A gloved hand shuts this lever to clamp a folding arm. Positions are (out, up) from the clamped tube's axis.
- Pivot: a fixed tongue, 12 wide, at (-24, 41). A stepped pin joins it to the lever, 5 mm at one end and 8 at the other, with those ends centred at (-24, 40.25). Turned in the lever, the pin sets the hook in or out by up to 0.75.
- It pulls on the jaw's post, which stands from 4 to 14 out and is 47.5 high. The post's outer face is flat up to 45.5.
- Shut, it rests on the jaw at height 30. It must stay shut by itself and open about 92 degrees.
- Pull: 1.4 kN.
- It carries a 6 mm thick safety catch on a 3 mm dowel at (34.5, 39.5), swinging 15 degrees, and a spring 5 across and 11 long standing at (24.2, 32). Shut, the catch's back is 30.5 out, its arm runs in to 21.5 over the spring at height 43, and its hook reaches below the lever to hold the jaw.
- Spray and grit. 1600 a year.

To stay shut, the pull must pass above the pivot. The hook meets the post up to 45.5, which is 4.5 above the pivot over a reach of 38: 7 degrees past centre. Below 40 the hook's face leans back 12 degrees, so pressing the lever down draws the jaw in.

The body bridges the post, so the pull bends it. The bridge is 6 to 7 thick and 32 wide, and 1.4 kN gives roughly 70 MPa. In 7075-T6 that is a small share of yield. I mill it from two sides.

The back end is slotted 12.3 for the tongue, leaving cheeks nearly 10 thick for the pin. The tail runs out to 57, giving the fingers an edge to lift. A 6.4 slot from above holds the catch. Its lower window goes right through, and the window's inner end and the slot's floor stop the catch. The spring stands in a 5.4 pocket.

The model, in build123d:

```python
"""Lock lever. The ramp of its hook draws the jaw shut under the ball of the hand; the jaw's pull then holds it down."""

import math
from collections import namedtuple
from build123d import *

PITCH = {3: 0.5, 4: 0.7, 5: 0.8, 6: 1, 8: 1.25}
DOWEL_HOLE = {2: 1.99, 3: 2.99, 5: 4.98}  # reamed under size where only its press fit keeps an ISO 2338 m6 dowel in
LEVER_W = 32
TONGUE_W = 12
FORK_GAP = 12.3
LEVER_PIVOT = (-24, 41)
BOSS_R = 6.5
ADJUSTER_NECK = 8
ADJUSTER_TIP = 5
ADJUSTER_THROW = 0.75
CATCH_Y = 14
CATCH_SHELF = 30
HOOK_ROOF = 50.5
HOOK_RAMP_Z = 40
HOOK_RAMP = 12
LIP_Z = 26
PAWL_PIVOT = (34.5, 39.5)
PAWL_T = 6
PAWL_PIN_D = 3
PAWL_BACK = 30.5
PAWL_ARM_Z = 43
PAWL_SLOT_W, PAWL_SLOT = 6.4, (21.5, 44.5)
PAWL_SPRING_Y = 24.2
PAWL_SPRING_Z = 32
PAWL_SPRING_D = 5
Drilled = namedtuple("Drilled", "at along d depth kind sink", defaults=("plain", 0))  # kind: plain, shallow, reamed, tapped, blind (tapped)
UP = (0, 0, 1)
BASE = (Align.CENTER, Align.CENTER, Align.MIN)


def tan(angle):
    return math.tan(math.radians(angle))


def facing(at, way):
    """A place whose z points that way."""
    return Plane(origin=at, z_dir=way).location


def outline(points):
    """A face through corners (x, y) or (x, y, radius)."""
    if sum(a[0] * b[1] - b[0] * a[1] for a, b in zip(points, [*points[1:], points[0]])) < 0:
        points = points[::-1]
    with BuildSketch() as s:
        Polygon(*[p[:2] for p in points], align=None)
        blend(s, *[p for p in points if len(p) > 2])
    return s.sketch


def blend(sketch, *corners):
    """Rounds the sketch's corners nearest to each (x, y, radius)."""
    for x, y, radius in corners:
        fillet(sketch.vertices().sort_by_distance((x, y, 0))[0], radius)


def turned(profile):
    """A body of revolution about z from corners (radius, z)."""
    with BuildPart() as p:
        with BuildSketch(Plane.XZ):
            add(outline(profile))
        revolve(axis=Axis.Z)
    return p.part


def drill(holes):
    """Cuts drilled, reamed and tapped holes; a blind thread has three pitches of core hole under it."""
    cutters = []
    for hole in holes:
        r, mouth, foot = hole.d / 2, [(hole.d / 2, 0)], [(0, hole.depth)]
        if hole.sink:
            mouth = [(hole.sink / 2, 0), (r, hole.sink / 2 - r)]
        if hole.kind == "blind":
            core, deep = r - PITCH[hole.d] / 2, hole.depth + 3 * PITCH[hole.d]
            foot = [(core, hole.depth), (core, deep), (0, deep)]
        cutters.append(facing(hole.at, hole.along) * turned([(0, 0), *mouth, (r, hole.depth), *foot]))
    add(cutters, mode=Mode.SUBTRACT)


def peg(at, d, height, way=UP, mode=Mode.ADD, draft=0):
    """A round boss or hole from a point, narrowing by its draft."""
    with Locations(facing(at, way)):
        if draft:
            Cone(d / 2, d / 2 - height * tan(draft), height, align=BASE, mode=mode)
        else:
            Cylinder(d / 2, height, align=BASE, mode=mode)


def block(x, y, z, corner=0, mode=Mode.ADD):
    """A box between limits, with rounded upright corners."""
    with BuildSketch(Plane.XY.offset(z[0])) as s:
        with Locations((sum(x) / 2, sum(y) / 2)):
            if corner:
                RectangleRounded(x[1] - x[0], y[1] - y[0], corner)
            else:
                Rectangle(x[1] - x[0], y[1] - y[0])
    extrude(s.sketch, amount=z[1] - z[0], mode=mode)


LEVER_BACK = LEVER_PIVOT[0] - BOSS_R
FORK_MID = FORK_GAP / 2 - TONGUE_W / 2 - 0.1  # leaves 0.1 beside the tongue on the -x side and 0.2 on the +x side
FORK_FLOOR, CUTTER_R = BOSS_R + 1, 4.2
ADJUSTER_AT = (LEVER_PIVOT[0], LEVER_PIVOT[1] - ADJUSTER_THROW)  # its axis in the lever, at the middle of its range
LEVER_HOLES = [Drilled((LEVER_W / 2, *ADJUSTER_AT), (-1, 0, 0), d, depth, "reamed") for d, depth in ((ADJUSTER_TIP, LEVER_W), (ADJUSTER_NECK, (LEVER_W - FORK_GAP) / 2 + 1))]


def fork(pivot, holes):
    """The slot for the ring's tongue."""
    block((FORK_MID - FORK_GAP / 2, FORK_MID + FORK_GAP / 2), (pivot[0] - 20, pivot[0] + FORK_FLOOR), (pivot[1] - 20, pivot[1] + 20), mode=Mode.SUBTRACT)
    drill(holes)


LEVER_TOP, PAWL_SPRING_L = 58, PAWL_ARM_Z - PAWL_SPRING_Z
PAWL_WINDOW = (PAWL_BACK + math.sqrt(PAWL_SLOT_W ** 2 - PAWL_T ** 2) / 2, PAWL_SLOT[1])  # its end stops the pawl
PAWL_PIN_HOLE = Drilled((LEVER_W / 2, *PAWL_PIVOT), (-1, 0, 0), DOWEL_HOLE[PAWL_PIN_D], LEVER_W, "reamed")

hook, shelf, (y, z) = CATCH_Y, CATCH_SHELF + 0.05, LEVER_PIVOT
nose = hook + (HOOK_RAMP_Z - shelf) * tan(HOOK_RAMP)
with BuildPart() as p:
    with BuildSketch(Plane.YZ) as s:
        with BuildLine():
            Line((LEVER_BACK, z), (LEVER_BACK, z + BOSS_R))
            ThreePointArc((LEVER_BACK, z + BOSS_R), (0, LEVER_TOP - 0.2), (30, 47.5))
            ThreePointArc((30, 47.5), (43, 41.5), (57, 41))
            Polyline((57, 41), (57, 37), (27, shelf), (nose, shelf), (hook, HOOK_RAMP_Z), (hook, HOOK_ROOF), (-10, HOOK_ROOF), (y + BOSS_R, z))
            ThreePointArc((y + BOSS_R, z), (y, z - BOSS_R), (LEVER_BACK, z))
        make_face()
        blend(s, (nose, shelf, 3), (hook, HOOK_ROOF, CUTTER_R), (-10, HOOK_ROOF, 8), (y + BOSS_R, z, 5), (57, 41, 1.5), (57, 37, 1.5))
    extrude(amount=LEVER_W / 2, both=True)
    fork(LEVER_PIVOT, LEVER_HOLES)
    for (start, end), floor in ((PAWL_SLOT, PAWL_PIVOT[1]), (PAWL_WINDOW, LIP_Z)):
        with BuildSketch(Plane.XY.offset(floor)):
            with Locations((0, (start + end) / 2)):
                SlotCenterToCenter(end - start, PAWL_SLOT_W, rotation=90)
        extrude(amount=LEVER_TOP - floor, mode=Mode.SUBTRACT)
    peg((0, PAWL_SPRING_Y, PAWL_SPRING_Z), PAWL_SPRING_D + 0.4, PAWL_SPRING_L, mode=Mode.SUBTRACT)
    drill([PAWL_PIN_HOLE])

result = p.part
```
